Please design the base of an 18 mm wide voltage monitor. It closes the case from behind and clips the device to an IEC 60715 rail, 35 mm wide with 1 mm lips. It must come off again without a tool when the device is pushed upward.

Measure from the middle of the rail's face. The case is a hood, 15.8 x 85.8 mm inside, with a window 8.2 mm wide in each end wall, from 9.5 to 12 mm above the rail. A circuit board 1.6 mm thick stands on edge inside, one face 4 mm left of centre, the other 5.6 mm. Its lower edge can be cut to suit you, from 3 mm up. Two plastic seats stand on your floor, inner edges at y ±31, and pass on the screwdriver's push. Live parts at 415 V lie within. Two a panel make 1,000 a year.

Clip, floor and latches form one outline seen from the side, so I mould the base lying on its side, parted in the middle plane. The whole rail foot then needs no slide.

The recess is 35.3 mm wide. A fixed hook reaches 1.1 mm behind the upper lip and a sprung catch as far behind the lower one. The catch hangs on a leg 1.55 mm thick and about 11 mm long. Moving it 1.1 mm strains the root by 3 x 1.55 x 1.1 / (2 x 11.1²) = 2.1%, which polycarbonate bears if the root is rounded. Sharp corners there would about double the strain, to 4%, and the leg could crack, so both have a radius of 0.6 mm. The slots beside the leg, 1.25 and 2 mm wide, leave room for it. Pushing the device up bends the same leg until the short hook is free.

To give the leg that length, the floor rises into an arch 12 mm high. The board stands on the arch and on a 3 mm rib, between staggered cheeks 1.8 mm apart. Low curbs place the two seats. At each end an arm with an 8 mm barb snaps into the case's window.

The model, in FreeCAD:

```python
"""Monitor base."""

import math

import FreeCAD as App
import Part
from FreeCAD import Vector

FOOT, FOOT_SLOT, FOOT_CATCH, FOOT_DEPTH = 17.65, 1.1, 16.4, 4.5  # half sizes for IEC 60715
FOOT_LEG, FOOT_LEG_H, LEG_ROOT = 19.2, 10, 0.6  # sharp corners at the leg's root would double its strain
DRAFT = 0.5
MODULE = 18
MODULE_TOE = 20
MODULE_WALL, MODULE_FLOOR, BOARD_T, BARB_Z, BARB_W = 1.1, 1.8, 1.6, 9.5, 8
HUMP, HUMP_H, BOARD_Z = (-FOOT_LEG - 3.6, 1.6 - FOOT_CATCH), FOOT_LEG_H + 2, 3  # the base's arch over its sprung leg
CASE_END, CLAMP_L, TERMINAL_Y, BOARD_X = 44, 6, 35, -4
SIDES = (1, -1)


def outline(points, x=0):
    """Closed face through (y, z) points, at a given x."""
    corners = [Vector(x, y, z) for y, z in points]
    return Part.Face(Part.makePolygon(corners + corners[:1]))


def block(x0, x1, y0, y1, z0, z1):
    return Part.makeBox(x1 - x0, y1 - y0, z1 - z0, Vector(x0, y0, z0))


def inset(points, distance):
    """Moves every side of a counterclockwise outline inward."""
    corners = [Vector(0, y, z) for y, z in points]
    normals = [Vector(1, 0, 0).cross((b - a).normalize()) for a, b in zip(corners, corners[1:] + corners[:1])]
    moved = []
    for i, corner in enumerate(corners):
        before, after = normals[i - 1], normals[i]
        point = corner + (before + after) * (distance / (1 + before.dot(after)))
        moved.append((point.y, point.z))
    return moved


def pad_both_ways(points, reach, draft=DRAFT):
    """Extrudes from a parting plane to both sides."""
    narrow = inset(points, reach * math.tan(math.radians(draft)))
    faces = []
    for side in SIDES:
        x = side * reach
        faces.append(outline(narrow, x))
        for i in range(len(points)):
            (y0, z0), (y1, z1) = points[i - 1], points[i]
            (v0, w0), (v1, w1) = narrow[i - 1], narrow[i]
            faces.append(Part.Face(Part.makePolygon([
                Vector(0, y0, z0), Vector(0, y1, z1), Vector(x, v1, w1), Vector(x, v0, w0), Vector(0, y0, z0)])))
    return Part.makeSolid(Part.makeShell(faces))


def arc(y, z, r, start, end, steps=6):
    """Points round a quarter circle about (y, z); their chords stay within 0.01 of it."""
    angles = [math.radians(start + (end - start) * n / steps) for n in range(steps + 1)]
    return [(y + r * math.cos(angle), z + r * math.sin(angle)) for angle in angles]


def foot_line(tab, hook):
    """Underside of a device, from the release tab over the sprung leg and the rail's recess to the fixed hook."""
    return [*arc(-FOOT_LEG - LEG_ROOT, FOOT_LEG_H - LEG_ROOT, LEG_ROOT, 90, 0), (-FOOT_LEG, -2.5), (-tab, -2.5), (-tab, -FOOT_DEPTH), (-FOOT - 0.6, -FOOT_DEPTH),
            (-FOOT_CATCH, -FOOT_SLOT - 0.6), (-FOOT_CATCH, -FOOT_SLOT), (-FOOT, -FOOT_SLOT),             *arc(LEG_ROOT - FOOT, FOOT_LEG_H - LEG_ROOT, LEG_ROOT, 180, 90), (-FOOT_CATCH, FOOT_LEG_H), (-FOOT_CATCH, 0),
            (FOOT, 0), (FOOT, -FOOT_SLOT), (hook, -FOOT_SLOT), (hook, -2.5), (FOOT - 0.6, -FOOT_DEPTH), (FOOT + 2.5, -FOOT_DEPTH), (FOOT + 2.5, 0)]


def make_monitor_base():
    """Shuts the case and clips to the rail; pushed up against its sprung leg, its short hook comes free. The board stands on its arch and its rib, between staggered cheeks; two curbs place the clamps' seats."""
    half, end = MODULE / 2 - MODULE_WALL - 0.2, CASE_END - MODULE_WALL - 0.15
    (back, front), floor, arm, rib = HUMP, MODULE_FLOOR, BARB_Z + 2, FOOT + 0.5
    seat_front = TERMINAL_Y - CLAMP_L / 2 - 1
    outer, inner = seat_front - 0.1, seat_front - 1.3
    curb = [(outer, floor), (outer, BOARD_Z), (inner, BOARD_Z), (inner, floor)]
    section = foot_line(MODULE_TOE, FOOT_CATCH) + [
        (end, 0), (end, arm), (end - 1.2, arm), (end - 1.2, floor), *curb,
        (rib + 1.6, floor), (rib + 1.6, BOARD_Z), (rib, BOARD_Z), (rib, floor),
        (front, floor), (front, HUMP_H), (back, HUMP_H), (back, floor), *[(-y, z) for y, z in reversed(curb)],
        (1.2 - end, floor), (1.2 - end, arm), (-end, arm), (-end, 0),
        (back + 1.6, 0), (back + 1.6, FOOT_LEG_H)]
    barb = [(end - 0.5, 0), (end + 0.8, 0), (end + 0.8, 0.4), (end - 0.1, 1.9), (end - 0.5, 1.9)]

    base = pad_both_ways(section, half)
    barbs = [outline([(side * y, BARB_Z + z) for y, z in barb], -BARB_W / 2).extrude(Vector(BARB_W, 0, 0)) for side in SIDES]
    cheeks = [
        block(BOARD_X + 0.1, 1, back + 0.2, back + 1.8, HUMP_H - 1, HUMP_H + 1.5),
        block(BOARD_X + 0.1, 1, rib + 0.2, rib + 1.4, floor, BOARD_Z + 1.1),
        block(-half, BOARD_X - BOARD_T - 0.1, front - 1.8, front - 0.2, HUMP_H - 1, HUMP_H + 1.5),
    ]
    return base.multiFuse(barbs + cheeks).removeSplitter()


result = make_monitor_base()
Part.show(result)
```
